Design the plate that carries one track of a 155 kg mine robot and bolts flat to the hull's side; 24 a year. Places are (y, z), y aft and z above the floor, in mm.

- Hull: M8 at y = -250, -80, 90, 260, 430, z = 215. The wall backs the plate from z = 175 to 398 and ends at y = 495.
- Drive housing: 104 mm flange at (-538, 310), seated on the hull itself.
- Posts, M8: (-460, 362), (-276, 360), (-13, 350), (297, 373), (512, 227), (-425, 116), (-500, 212).
- Six 12 mm wheel axles: y = -382 to 528 in steps of 182, z = 63.
- Idler: 90 mm wheel near (584, 363), to be shielded.
- Two M16 adjusting nuts at (516, 320), turned by spanner from behind the hull.

The chain's inner face runs 74 mm from the drive's centre, 45 mm from the idler's, and 18 mm above the floor. Keep inside it. One axle may take 760 N. Mass matters.

Everything on this plate lies in one plane, so it is a laser-cut sheet of 5052, 4.76 mm thick, painted against mine water.

The outline is drawn tight round four circles. Radius 72 at the drive and 42 at the idler keep it just inside the chain, and its lower edge stays 45 mm off the floor. At the rear it reaches past the last axle and alongside the idler.

The drive housing seats on the hull, so it passes through a 105.5 mm hole. Posts and hull bolts get 9 mm holes, and the axles 12.6 mm.

Four windows of 190 x 90 mm save 0.86 kg. They lie only where the hull's wall stands behind them, so they let no stones through, and the 30 mm ribs between them are backed too. A fifth window, 48 x 84 mm, begins 1 mm behind the hull's rear wall and lets a spanner reach the nuts.

CAD program (FreeCAD, mm):

```python
"""Inner plate."""

from math import acos, asin, atan2, cos, degrees, dist, pi, sin

import FreeCAD as App
import Part
from FreeCAD import Vector

PLATE_T = 4.76
CLEAR = {3: 3.4, 4: 4.5, 5: 5.5, 6: 6.6, 8: 9, 10: 11}  # ISO 273 clearance holes
HULL_BOLTS = [(-250 + 170 * k, 215) for k in range(5)]
PITCH = 38.1
SLAT_T = 3.1
KNUCKLE_D = 12.8
SLAT_UNDER = KNUCKLE_D / 2 - SLAT_T  # from the pin line out to the face that the wheels run on
CLEAT_H = 15
WHEEL_D = 90
DRIVE = (-538, 310)
PLATE_CORNERS = [(DRIVE, 72), ((-392, 100), 55), ((507, 70), 25), ((530, 368), 35)]  # centre, radius
INNER_CORNERS = [*PLATE_CORNERS[:2], ((533, 70), 25), ((584, 363), 42)]  # it carries the last axle and guards the idler
SPANNER_WINDOW_AT, SPANNER_WINDOW = (520, 322), (48, 84)  # over the tension nuts
PLATE_WINDOWS_AT, PLATE_WINDOW, PLATE_WINDOW_PITCH = (10, 282), (190, 90), 220  # where the hull's side backs the inner plate
SPACERS = [(-460, 362), (-276, 360), (-13, 350), (297, 373)]
ARM_PIVOT = (512, 227)
POSTS = [*SPACERS, ARM_PIVOT]
WHEEL_Z = CLEAT_H + SLAT_T + WHEEL_D / 2
WHEEL_PITCH, WHEEL_COUNT = 182, 6
WHEELS = [(-382 + WHEEL_PITCH * k, WHEEL_Z) for k in range(WHEEL_COUNT)]
AXLE_D = 12
RAMP_STATIONS = [(68, 44), (190, 44)]
TEETH = 12
PITCH_R = PITCH / 2 / sin(pi / TEETH)
TOOTH_TOP = PITCH_R * cos(pi / TEETH) + SLAT_UNDER  # from the drive's centre to the chain's inner face
HOUSING_FLANGE_D = 104


def slope(a, b):
    return degrees(atan2(b[1] - a[1], b[0] - a[0]))


def turned(vector, angle):
    return App.Rotation(Vector(0, 0, 1), angle).multVec(vector)


RAMP_ANGLE = slope(WHEELS[0], DRIVE) + degrees(asin((TOOTH_TOP - WHEEL_D / 2) / dist(WHEELS[0], DRIVE)))


def on_ramp(up, inside):
    point = Vector(*WHEELS[0], 0) + turned(Vector(up, WHEEL_D / 2 - inside, 0), RAMP_ANGLE)
    return point.x, point.y


RAMP_POSTS = [on_ramp(*station) for station in RAMP_STATIONS]


def round_about(*circles):
    """The outline that is drawn tight round circles, each (centre, radius), listed anticlockwise."""
    following = circles[1:] + circles[:1]
    spans = []
    for (a, ra), (b, rb) in zip(circles, following):
        out = turned(Vector(1, 0, 0), slope(a, b) - degrees(acos((ra - rb) / dist(a, b))))
        spans.append((Vector(*a, 0) + out * ra, Vector(*b, 0) + out * rb))
    edges = []
    for (start, end), (onward, _), (centre, radius) in zip(spans, spans[1:] + spans[:1], following):
        centre = Vector(*centre, 0)
        middle = centre + ((end + onward) * 0.5 - centre).normalize() * radius
        edges.append(Part.LineSegment(start, end).toShape())
        edges.append(Part.Arc(end, middle, onward).toShape())
    return Part.Face(Part.Wire(edges))


def window(at, size, radius):
    corner = Vector(at[0] - size[0] / 2, at[1] - size[1] / 2, -1)
    box = Part.makeBox(size[0], size[1], PLATE_T + 2, corner)
    return box.makeFillet(radius, [e for e in box.Edges if e.BoundBox.ZLength > 1])


def hole(at, radius):
    return Part.makeCylinder(radius, PLATE_T + 2, Vector(at[0], at[1], -1))


plate = round_about(*INNER_CORNERS).extrude(Vector(0, 0, PLATE_T))

cuts = [window(SPANNER_WINDOW_AT, SPANNER_WINDOW, 10)]
for k in range(4):
    x = PLATE_WINDOWS_AT[0] + (k - 1.5) * PLATE_WINDOW_PITCH
    cuts.append(window((x, PLATE_WINDOWS_AT[1]), PLATE_WINDOW, 20))
cuts.append(hole(DRIVE, (HOUSING_FLANGE_D + 1.5) / 2))
cuts += [hole(at, CLEAR[8] / 2) for at in [*POSTS, *RAMP_POSTS, *HULL_BOLTS]]
cuts += [hole(at, (AXLE_D + 0.6) / 2) for at in WHEELS]

result = plate.cut(cuts)
Part.show(result)
```
